Two of these let the drive wheels of a tugger AGV rock ±2.3° on uneven floors. Each hangs under a flat drive plate and holds a bush, 14 mm outside and 12 mm long with its 1 mm flange, which turns on a fixed 12 mm pin. The pin's axis lies 14.5 mm below the plate's underside. The plate has countersunk M6 holes 40 mm to either side of that axis. Along the pin there is 15 mm between the central pivot block and a motor, and 1.15 mm of it goes to the bush's flange and play. Motor leads pass 54 mm to either side. In the worst case, a hump at full pull, the pin presses down with about 900 N. The yearly need is 400.

The pin pushes the block away from its plate, so the screws need deep threads and the metal under the bore has to carry the load. I mill it from S235 as a bar 96 × 27.5 × 12 mm. The 12 mm houses the bush's 11 mm body and leaves about 2 mm to the motor; the 96 mm clears the leads by 6 mm at each end.

Two M6 threads, 12 mm deep, enter the top face at mid-thickness. Below the bore, 6 mm of metal remains. As a beam between the screws, the block sees 900 × 80 / 4 = 18 N m; with the bore taken out, the stress is about 15 MPa. The bore's edges have a 0.4 mm chamfer so that the bush presses in straight. Zinc plating keeps off rust.

The model, in FreeCAD:

```python
"""Trunnion block, drawn lying down: the origin is on the pin's axis, Y points up to the drive plate and Z runs along the pin. TOP_Z (the plate's underside) and ROCK_Z (the pin's axis) are heights above the floor."""

import FreeCAD as App
import Part
from FreeCAD import Vector

PITCH = {3: 0.5, 4: 0.7, 5: 0.8, 6: 1, 8: 1.25, 10: 1.5, 12: 1.75}
TOP_Z = 116.5
ROCK_Z = 102
ROCK_BUSH = (14, 20, 1)
TRUNNION_L, TRUNNION_T, TRUNNION_LOW, TRUNNION_HOLES = 96, 12, 13, 80
Y = Vector(0, 1, 0)
Z = Vector(0, 0, 1)
BOTH = (-1, 1)


def drill(shape, starts, way, d, depth):
    return shape.cut([Part.makeCylinder(d / 2, depth, p, way) for p in starts])


def tap(shape, starts, way, d, depth):
    """Blind threads, drilled three pitches deeper."""
    shape = drill(shape, starts, way, d, depth)
    return drill(shape, starts, way, round(d - PITCH[d], 1), depth + 3 * PITCH[d])


part = Part.makeBox(TRUNNION_L, TRUNNION_LOW + TOP_Z - ROCK_Z, TRUNNION_T,
                    Vector(-TRUNNION_L / 2, -TRUNNION_LOW, 0))
low_corners = [e for e in part.Edges
               if abs(e.Length - TRUNNION_T) < 0.01
               and abs(e.CenterOfMass.y + TRUNNION_LOW) < 0.01]
part = part.makeFillet(4, low_corners)

part = drill(part, [Vector(0, 0, 0)], Z, ROCK_BUSH[0], TRUNNION_T)
bore_rims = [e for e in part.Edges
             if isinstance(e.Curve, Part.Circle) and len(e.Vertexes) == 1]
part = part.makeChamfer(0.4, bore_rims)

part = tap(part, [Vector(s * TRUNNION_HOLES / 2, TOP_Z - ROCK_Z, TRUNNION_T / 2) for s in BOTH], -Y, 6, 12)

result = part
Part.show(result)
```
